Top plate of a hexacopter's centre frame, 60 a year. Datum: frame centre, x left, y aft, mm.

Below: six arm clamps, 64 wide, every 60° from +x at radius 264, M5 bolts ±22 along, ±26 across; M4 posts at radius 262, midway between; leg pillars at radius 218, at 36°, 144° and opposite, M5 at ±9.

Above: M4 posts (±114, −78/120), (±148, −60/168), (±34, −262/−234); M4 battery tray screws (±70, −95/121); M3 fuse screws (±38, −157). Grommets for 26 holes: (±66, −160), (0, −232).

Drivers reach screws below at (±34, ±165), (±113, 91), (±147, 33), (113, −91), (147, −33), (−111, −95), (−149, −29). Hands reach a central 130 × 160 board, arm leads at (±186, 0) and a switch at (40, 240).

The shell leaves 276 to the flats, 308 to the corners. Each arm loads the plate with 3 kN in plane.

Nearly everything here is a hole in a flat sheet, so I laser it from 6061 and tap only the two fuse holes.

At 3 mm, the strip over an arm clamp keeps (64 − 2 × 5.5) × 3 = 159 mm² beside its bolts. The 3 kN makes 19 MPa there. The outline is a hexagon 274 mm to its flats, with the corners cut at 300 mm, so it clears the shell.

A 208 × 175 mm window with 8 mm corners opens over the board. It ends about 20 mm short of the tray screws, which leaves metal for self-clinching nuts in 5.4 mm holes. Nobody can hold a loose nut there once the tray lies over the window.

Three round holes, 64 mm at the rear and 56 mm at each side, let fingers reach the switch and the arm leads. Twelve 8 mm holes pass a screwdriver to the units below, so their screws can be tightened or freed with the plate in place. The fuse block and its leads lie partly over the two at (±34, −165), so unplug both batteries and take the fuse off before you reach for the contactor's screws. Its two leads to the contactor end right above the screw at (34, −165), so undo them there too; with the tray out, a hand reaches them through the window.

CAD program (build123d, mm):

```python
"""Upper plate."""

from build123d import *

CLEARANCE = {3: 3.4, 4: 4.5, 5: 5.5}
CLINCH = {4: (5.4, 7.9, 2)}  # self-clinching nuts: hole, body, height


def around(count, start=0):
    return [start + 360 * k / count for k in range(count)]


def polar(radius, azimuth, across=0):
    return tuple(Vector(radius, across).rotate(Axis.Z, azimuth))[:2]


def corners(x, y):
    return [(x, y), (-x, y), (-x, -y), (x, -y)]


AZIMUTHS = around(6, 300)
PLATE_T = 3
PLATE_APOTHEM = 274
PLATE_CORNER = 300
CLAMP_X = 264
CLAMP_BOLT = (22, 26)
FRAME_POSTS = [polar(262, a) for a in around(6, 30)]
WINDOW, WINDOW_Y = (208, 175), 12
HAND_HOLES, DRIVER_HOLE_D = [(0, 215, 64), (186, 0, 56), (-186, 0, 56)], 8
POWER_HOLES, POWER_HOLE_D = [(66, -160), (-66, -160)], 26
NOSE_CABLE = (0, -232)
SHELL_SCREWS = [(x, y) for x in (-114, 114) for y in (-78, 120)]
COVER_SCREWS = [(x, y) for y in (-60, 168) for x in (148, -148)]
NOSE_SCREWS = [(x, y) for x in (-34, 34) for y in (-262, -234)]
PACK_Y = 13
TRAY_SCREWS = corners(70, 108)
CONVERTER, RADIO, CONTACTOR, FUSE, LUG = (56, 30, 14), (64, 44, 16), (56, 44, 46), (64, 24, 20), 6
CONVERTERS = [(130, 62, 120), (-130, 62, 60), (0, 165, 0), (130, -62, 60)]  # two for 5 V, two for 12 V
RADIO_AT, CONTACTOR_AT, FUSE_AT = (-130, -62, 120), (0, -165, 0), (0, -157, 0)
LEG_R = 215
LEG_AZIMUTHS = (36, 144, 216, 324)
PILLAR_X = 3
PILLAR_HOLES = corners(9, 9)
SOCKET_SCREWS = [(PILLAR_X + x, y) for x, y in PILLAR_HOLES]


def circles(points, d):
    with Locations(*points):
        Circle(d / 2, mode=Mode.SUBTRACT)


def lug_holes(size, at):
    return [(at[0] + x, at[1] + y) for x, y in (polar(size[0] / 2 + LUG, at[2] + a) for a in (0, 180))]


ROOT_BOLTS = [polar(CLAMP_X + x, a, y) for a in AZIMUTHS for x, y in corners(*CLAMP_BOLT)]
LEG_SCREWS = [polar(LEG_R + x, a, y) for a in LEG_AZIMUTHS for x, y in SOCKET_SCREWS]
UNIT_HOLES = [p for size, at in [*((CONVERTER, c) for c in CONVERTERS), (RADIO, RADIO_AT), (CONTACTOR, CONTACTOR_AT)] for p in lug_holes(size, at)]
TRAY_HOLES = [(x, PACK_Y + y) for x, y in TRAY_SCREWS]
SHELL_POSTS = SHELL_SCREWS + COVER_SCREWS + NOSE_SCREWS


def plate_outline():
    with BuildSketch() as outline:
        RegularPolygon(PLATE_APOTHEM, 6, major_radius=False)
        RegularPolygon(PLATE_CORNER, 6, major_radius=False, rotation=30, mode=Mode.INTERSECT)
        fillet(outline.vertices(), 8)
        circles(ROOT_BOLTS, CLEARANCE[5])
        circles(FRAME_POSTS, CLEARANCE[4])
        circles(LEG_SCREWS, CLEARANCE[5])
    return outline.sketch


with BuildPart() as plate:
    with BuildSketch():
        add(plate_outline())
        with Locations((0, WINDOW_Y)):
            RectangleRounded(*WINDOW, 8, mode=Mode.SUBTRACT)
        for x, y, d in HAND_HOLES:
            circles([(x, y)], d)
        circles(POWER_HOLES, POWER_HOLE_D)
        circles([NOSE_CABLE], POWER_HOLE_D)
        circles(SHELL_POSTS, CLEARANCE[4])
        circles(UNIT_HOLES, DRIVER_HOLE_D)
        circles(TRAY_HOLES, CLINCH[4][0])
        circles(lug_holes(FUSE, FUSE_AT), 3)
    extrude(amount=PLATE_T)

result = plate.part
```
